A block clamp hangs on a swivel. This piece joins the swivel's cap to the clamp's air cylinder and encloses the swivel bolt's head. Levels run down from the cap's underside.

- Cap: 74 mm across, spigot 44.9 × 4 mm, four M6 screws on a 58 mm circle that reach 11 mm in.
- Cylinder: 75 mm square end, collar 44.9 mm across and 4 mm high, four M8 threads on a 56.5 mm square.
- Bolt: its head is 34 mm across, tapers as a cone from 24 mm down to 33 mm and sinks 5 mm more. An 8 mm pin in the head, at 16 mm, reaches 21.5 mm from the axis and strikes the yaw stop.
- Sensing valve: M12 × 1 nose, 14 mm long, axis at 32 mm, seated 37.5 mm from the bolt's axis.
- Yaw stop: M8 × 20 screw, axis at 16 mm, seated at the same distance, a quarter turn away.
- A hose clip, M5.
- Hanging load with jerks: 2.8 kN. Damp air. 200 a year.

Two bolt patterns, two spigots and three side fittings meet here, so a block milled from square bar is the natural form. Aluminium keeps the hanging weight down. Each M6 thread carries only 0.7 kN, and anodising suits the damp.

The block is 75 mm square like the cylinder. One 45 mm bore runs through and centres both spigots, so cap and cylinder share an axis. The height is 45 mm: the sunk bolt reaches 38, the collar takes 4, and 3 mm stay free.

The M8 screws' heads would foul the cap, so they sit in counterbores 9 mm deep. The M6 threads are turned by 22.5° from the sides' middles, clear of the counterbores, the valve and the stop. The wall is 15 mm thick at the valve, just more than its nose. The clip's thread lies low on a third side.

The part in CadQuery (millimetres):

```python
"""Swivel housing. z runs up from the cylinder's end face; the cap's underside lies at z = 45."""

import cadquery as cq

LEAD_IN = 1
CLEARANCE = {4: 4.5, 5: 5.5, 6: 6.6, 8: 9, 10: 11, 16: 17}  # ISO 273 holes
COUNTERBORE = {6: 11, 8: 14, 10: 18}
CAP_SCREWS = 4
CAP_PCD = 58
CAP_SCREW = 6
THRUST = (20, 35, 10)  # ISO 104 bearing 51104
THRUST_Z = 26
SWIVEL_SHOULDER_H = 24
SWIVEL_HEAD_H = 16
FEELER_THREAD = (12, 1)
FEELER_Z = 13
STOP_SCREW = 8
GRIP_SIDE = 75
GRIP_SQUARE = 56.5
GRIP_COLLAR = 45
GRIP_SCREW = 8
SWIVEL_H, SWIVEL_SINK = 45, 9
CAP_TAP, CAP_DRILL = 15, 20
CLIP_SCREW, CLIP_AT, CLIP_TAP = 5, (8, 10), 10
BOLT_Z = THRUST_Z - THRUST[2]  # the swivel bolt's shoulder above the cap's underside
SWIVEL_RIM = -SWIVEL_SHOULDER_H - SWIVEL_HEAD_H  # where the cone begins
STOP_PIN_Z = SWIVEL_RIM + SWIVEL_HEAD_H / 2
STOP_SCREW_Z = SWIVEL_H + BOLT_Z + STOP_PIN_Z

top = cq.Workplane("XY", origin=(0, 0, SWIVEL_H))
front = cq.Workplane("XZ", origin=(0, -GRIP_SIDE / 2, 0))
back = cq.Workplane("ZX", origin=(0, GRIP_SIDE / 2, 0))
right = cq.Workplane("YZ", origin=(GRIP_SIDE / 2, 0, 0))

housing = (
    cq.Workplane("XY")
    .box(GRIP_SIDE, GRIP_SIDE, SWIVEL_H, centered=(True, True, False))
    .faces(">Z")
    .workplane()
    .hole(GRIP_COLLAR)  # takes the cylinder's rear collar below and the cap's spigot above
    .edges("%CIRCLE")
    .chamfer(LEAD_IN / 2)
)
housing = (
    housing.copyWorkplane(top)
    .rarray(GRIP_SQUARE, GRIP_SQUARE, 2, 2)
    .cboreHole(CLEARANCE[GRIP_SCREW], COUNTERBORE[GRIP_SCREW], SWIVEL_SINK)
    .copyWorkplane(top)
    .polarArray(CAP_PCD / 2, 90 / CAP_SCREWS, 360, CAP_SCREWS)
    .cboreHole(CAP_SCREW - 1, CAP_SCREW, CAP_TAP, CAP_DRILL)
    .copyWorkplane(front)
    .pushPoints([CLIP_AT])
    .cboreHole(CLIP_SCREW - 0.8, CLIP_SCREW, CLIP_TAP, GRIP_SIDE / 2)
    .copyWorkplane(back)
    .pushPoints([(STOP_SCREW_Z, 0)])
    .hole(STOP_SCREW, GRIP_SIDE / 2)
    .copyWorkplane(right)
    .pushPoints([(0, FEELER_Z)])
    .hole(FEELER_THREAD[0], GRIP_SIDE / 2)
)

result = housing
```
